Between a brace's spindle and its ratchet housing there has to be a bearing that takes the boring thrust. It must come out together with the spindle. Distances run forward from the centre of the housing's arm.

- Housing: 23 mm bore from a step at 12.1 mm to its end at 22.7 mm. The pawls lie behind the step, and the part must close their pocket.
- Retaining collar: 23.15 mm bore, with a lip at 29.1 mm that has a 20.4 mm hole.
- Spindle: 15.94 mm journal from 22.1 to 29 mm, then a 20 mm shoulder with its edge rounded to 0.4 mm. The ratchet teeth behind are 14.2 mm across.
- Snap ring on the journal: 1.6 mm wire centred at 23.8 mm, 17.6 mm outside.
- Thrust 500 N toward the housing, pull 200 N away from it.
- Hand speed, greased; 4,000 a year.

Slow turning under thrust with only grease suits phosphor bronze. The bush is turned and reamed, with bore and outside cut in one chucking so that they run true.

It fills the space from the housing's step to 29 mm, so thrust goes straight from the spindle's shoulder to the step. The shoulder's rounded edge and the bore's chamfer leave 68 mm² of thrust face, and 500 / 68 = 7.4 MPa. The outside is 22.97 mm, a sliding fit with 0.03 mm of play, so the bush comes out once the collar is off.

The 16 mm bore passes over the teeth. Behind 24.75 mm it opens to 19.6 mm, to make room for the snap ring. The step between the two bores faces the ring with 0.15 mm of play and takes the pull. The rear rim keeps the front pawl in, and the bush closes the pocket.

The part in CadQuery (millimetres):

```python
"""Front bush."""

import cadquery as cq

EDGE = 0.4  # chamfer on turned edges
POCKET_END = 12.1
BUSH_D = 23
FRONT_D = 16
BUSH_PLAY = 0.03
THRUST_AT, RING_AT, RING_WIRE, RING_ROOM_D = 29, 23.8, 1.6, 19.6  # for a snap ring DIN 7993 A16 on the spindle
RING_FACE = RING_AT + RING_WIRE / 2 + 0.15
FRONT_BUSH_OUT = [(BUSH_D - 1, POCKET_END), (BUSH_D - BUSH_PLAY, POCKET_END + 0.5), (BUSH_D - BUSH_PLAY, THRUST_AT)]
FRONT_BUSH_IN = [(RING_ROOM_D, POCKET_END), (RING_ROOM_D, RING_FACE), (FRONT_D, RING_FACE), (FRONT_D, THRUST_AT - EDGE),
                 (FRONT_D + 2 * EDGE, THRUST_AT)]

profile = FRONT_BUSH_OUT + FRONT_BUSH_IN[::-1]

result = (
    cq.Workplane("XZ")
    .polyline([(d / 2, z) for d, z in profile])
    .close()
    .revolve(360, (0, 0, 0), (0, 1, 0))
)
```
